A gripper's metal housing stands on a hollow plastic plate, and vacuum passes from one to the other through their joint. This part seals it. Positions (x, y) count from the tool axis.

- Gap between the two flat faces: 1 mm, held by rails and by metal sleeves.
- The sleeves, 9 mm across, stand at x = -56, -23.5 and 25.5, y = ±34.
- Vacuum windows in the plate: two of 28 x 18 mm, centred at (2, ±17).
- Above them the housing's vacuum room opens downward: 38 x 71 mm, centred at (2, 0).
- A gauge line, 4 mm across, crosses the joint at (-47.5, -12) and must stay open to both sides.
- Exhaust air leaves under the housing through a 2.5 mm hole at x = -65.3 and must stay outside the seal.
- The rails' inner edges lie at x = -67.5 and 34.5; the housing is 82 mm wide.
- Vacuum down to -60 kPa; the moulded face is not perfectly flat.

An uneven moulded face calls for a soft seal. Closed-cell nitrile foam, 1.5 mm thick, is squeezed by a third in the 1 mm gap and lets no air through its cells.

The outline is 95.5 x 81.2 mm and runs from x = -63 to 32.5. It stays between the rails and leaves the exhaust outlet 1 mm outside its edge. One opening of 28 x 52 mm serves both vacuum windows. Beside the housing's vacuum room, the foam has 5.1 mm of metal to seal on along each long edge. A second opening, 28 x 50 mm, surrounds the gauge line, so the foam cannot creep into that small hole.

Six 9 mm holes fit the sleeves and so place the gasket. Beside them only 2.1 mm remains to the long edges. That is too narrow for a steel-rule die, so the sheet is cut by water jet. A laser would free hydrogen chloride from the PVC that most nitrile foams contain.

The part in FreeCAD (millimetres):

```python
"""Body gasket."""

import FreeCAD as App
import Part
from FreeCAD import Vector

GASKET_T = 1.5
SPREADER_R = 5
SPREADER_EYE_W = 50
SPACER_D = 9
HOUSING_W = 82
BODY_SCREWS, BODY_GASKET_RIM = [(x, y) for x in (-56, -23.5, 25.5) for y in (-34, 34)], 7
POCKET_X0 = -17
POCKET_X1 = 21
POCKET_X = (POCKET_X0 + POCKET_X1) / 2
WINDOWS, WINDOW_L, WINDOW_W, WINDOW_R = [(POCKET_X, -17), (POCKET_X, 17)], 28, 18, 3
PORT_X = -47.5


def rounded_plate(x, length, width, radius):
    """Plate centred on (x, 0) with rounded upright edges."""
    box = Part.makeBox(length, width, GASKET_T, Vector(x - length / 2, -width / 2, 0))
    upright = [e for e in box.Edges if e.BoundBox.ZLength > GASKET_T / 2]
    return box.makeFillet(radius, upright)


gasket = rounded_plate(
    (BODY_SCREWS[0][0] + BODY_SCREWS[-1][0]) / 2,
    BODY_SCREWS[-1][0] - BODY_SCREWS[0][0] + 2 * BODY_GASKET_RIM,
    HOUSING_W - 0.8,
    SPREADER_R,
)
openings = [
    rounded_plate(POCKET_X, WINDOW_L, 2 * WINDOWS[1][1] + WINDOW_W, WINDOW_R),
    rounded_plate(PORT_X + SPREADER_R, WINDOW_L, SPREADER_EYE_W, SPREADER_R),
]
for x, y in BODY_SCREWS:
    openings.append(Part.makeCylinder(SPACER_D / 2, GASKET_T, Vector(x, y, 0)))
gasket = gasket.cut(openings)

result = gasket
Part.show(result)
```
